Please design the front half of a small tilting camera housing for a drone's chin. Its axes: x along the tilt axis, z along the lens's view, y up, origin where they cross.

The back half meets it at z = 0, and its screws, 1.4 mm, arrive at x ±6.7 and enter 3.8 mm. The lens module is 8 × 8 × 2.4 mm with a barrel 6 mm across and 4 long; its back lies at z 2.2, and foam behind presses it forward. The picture must stay upright.

Fixed cheeks stand at x ±11 with 3.8 mm bores, 1.5 mm deep, on the tilt axis. An O-ring, 3.5 mm bore and 1 mm cord, goes in at each side for friction. The camera tilts by hand from level to 40° down. There, a wall 10.7 mm ahead of the axis is available as a stop, 11 mm above it. The wall comes down to 4 mm above the axis, so elsewhere stay within 11.2 mm of the axis. Quantity: 200,000 a year.

Splitting the housing on the tilt axis lets each half carry half of its 3.6 mm trunnions, so this ABS moulding needs no side pins. The body is a rounded shell with 1.15 mm walls and flat ends at x ±10.2. That leaves 0.8 mm to the cheeks, which squeezes the 1 mm O-rings by a fifth.

The module's shoulder seats at z 4.6 on a round socket, whose bore takes the barrel with 0.2 mm of play. Two fences stand 8.06 mm apart, close on the module's square, and keep the picture upright. In front, an opening about 4 mm wide flares outward so that it doesn't shade the lens, in a flat face about 10 mm across.

A fin, 4 mm wide, reaches 15.45 mm up from the axis. Its front top edge meets the wall at 40° down. Two 3.2 mm bosses with 1.1 mm holes take the screws.

The model, in FreeCAD:

```python
"""Camera front."""

import math
import FreeCAD as App
import Part
from FreeCAD import Vector

WALL = 1.0
DRAFT = 1.0
RIB = 1.0
PLAY = 0.2  # between moulded pieces that run or slide
LEAD_IN = 0.5  # chamfer where two pieces must find each other
PILOT = 1.1
BOSS = 3.2
CAMERA_R, CAMERA_LONG, CAMERA_HALF = 10.5, 12.8, 10.2  # an ellipsoid with flat ends
CAMERA_WALL = 1.15
TRUNNION_D = 3.6
TRUNNION_END = 12.4
BEZEL_D, PINHOLE_D = 11, 4
MODULE_W, MODULE_T, MODULE_Z, BARREL_D, BARREL_L = 8, 2.4, 2.2, 6, 4
MODULE_FIT = 0.06  # between the module's square and the two fences that keep it upright
CAMERA_SCREW_X = 6.7
FIN_R, FIN_W, FIN_T = 15.45, 4, 2.2  # the camera's stop


def tan(degrees):
    return math.tan(math.radians(degrees))


def whole(half):
    """A half outline with its mirror image, anticlockwise."""
    return [*half, *((-x, y) for x, y in reversed(half) if x)]


def drafted(x0, x1, y0, y1, z0, z1, lean=DRAFT):
    """A rectangular prism that narrows from z0 up toward z1. It has the given size at z0."""
    by = (z1 - z0) * tan(lean)
    # a wedge tapers along y, so it is drawn lying down and then stood up
    wedge = Part.makeWedge(x0, z0, -y1, -y1 + by, x0 + by, x1, z1, -y0, -y0 - by, x1 - by)
    return wedge.rotated(Vector(0, 0, 0), Vector(1, 0, 0), 90)


def post(x, y, z0, z1, d, lean=DRAFT):
    """A round boss or cored hole, d across at z0, that narrows toward z1."""
    seat, way, length = Vector(x, y, z0), Vector(0, 0, z1 - z0), abs(z1 - z0)
    if lean:
        shape = Part.makeCone(d / 2, d / 2 - length * tan(lean), length, seat, way)
    else:
        shape = Part.makeCylinder(d / 2, length, seat, way)
    return shape.rotated(seat, Vector(0, 0, 1), 53)  # keeps the seam off the ribs


def funnel(x, y, z, d, way, size=LEAD_IN):
    """The lead-in at the mouth, at z, of a bore that runs up (way 1) or down (-1)."""
    return post(x, y, z - way * 0.05, z + way * (size + 0.1), d + 2 * (size + 0.05), 45)


def across_x(profile, x0=-60, x1=60):
    """A side profile (y, z), drawn through from x0 to x1."""
    points = [Vector(x0, y, z) for y, z in profile]
    return Part.Face(Part.makePolygon(points + points[:1])).extrude(Vector(x1 - x0, 0, 0))


def pair(shape):
    return [shape, shape.mirror(Vector(0, 0, 0), Vector(1, 0, 0))]


def camera_ball(by=0):
    long = CAMERA_LONG - by
    ellipse = Part.Ellipse(Vector(0, 0, 0), long, CAMERA_R - by)
    arc = Part.ArcOfEllipse(ellipse, 0, math.pi).toShape()
    axis = Part.makeLine(Vector(-long, 0, 0), Vector(long, 0, 0))
    ball = Part.Face(Part.Wire([arc, axis])).revolve(Vector(0, 0, 0), Vector(1, 0, 0), 360)
    outline = whole([(CAMERA_HALF - by - 0.2, -12), (CAMERA_HALF - by, 0), (CAMERA_HALF - by - 0.2, 12)])
    points = [Vector(x, -12, z) for x, z in outline]
    ends = Part.Face(Part.makePolygon(points + points[:1])).extrude(Vector(0, 24, 0))
    return ball.common(ends)


def camera_half():
    trunnions = Part.makeCylinder(TRUNNION_D / 2, 2 * TRUNNION_END, Vector(0, 0, -TRUNNION_END))
    trunnions = trunnions.rotated(Vector(0, 0, 0), Vector(0, 1, 0), 90)
    fin = Part.makeBox(FIN_W, FIN_R, FIN_T, Vector(-FIN_W / 2, 0, -FIN_T / 2))
    half = camera_ball().multiFuse([trunnions, fin]).removeSplitter()
    half = half.cut(camera_ball(CAMERA_WALL))
    return half.common(Part.makeBox(60, 60, 30, Vector(-30, -30, 0)))


face = MODULE_Z + MODULE_T
inside = post(0, 0, face, 11, BARREL_D + 2.1, -DRAFT)
side = (MODULE_W + MODULE_FIT) / 2
fence = [(side + 0.4, MODULE_Z), (side + RIB + 0.35, MODULE_Z), (side + RIB + 0.45, 11), (2, 11), (2, face), (side, face), (side, MODULE_Z + 0.4)]
fence = across_x(fence).common(drafted(-3.2, 3.2, 0, 9, MODULE_Z, 11, -DRAFT))
fences = [fence.rotated(Vector(0, 0, 0), Vector(0, 0, 1), turn) for turn in (0, 180)]
boss = post(CAMERA_SCREW_X, 0, 0, 11, BOSS, -DRAFT).fuse(drafted(CAMERA_SCREW_X, 11, -1.3, 1.3, 0, 11, -DRAFT))
inside = inside.multiFuse(fences + pair(boss)).removeSplitter()
inside = inside.common(camera_ball(WALL / 2))

front = camera_half().fuse(inside).removeSplitter()
front = front.fuse(post(0, 0, CAMERA_R - 2.2, CAMERA_R - 0.7, BEZEL_D, 12)).removeSplitter()
front = front.cut(post(0, 0, CAMERA_R - 0.7, CAMERA_R + 1, BEZEL_D, 0))
front = front.cut(post(0, 0, face - 0.1, face + BARREL_L + 0.1, BARREL_D + PLAY, 0.55))
front = front.cut(funnel(0, 0, face, BARREL_D + PLAY, 1, 0.3))
front = front.cut(post(0, 0, CAMERA_R - 0.6, face + BARREL_L, PINHOLE_D + 0.6, 15))
for x in (CAMERA_SCREW_X, -CAMERA_SCREW_X):
    front = front.cut(post(x, 0, -0.1, 4.5, PILOT, 0))

result = front.removeSplitter()
Part.show(result)
```
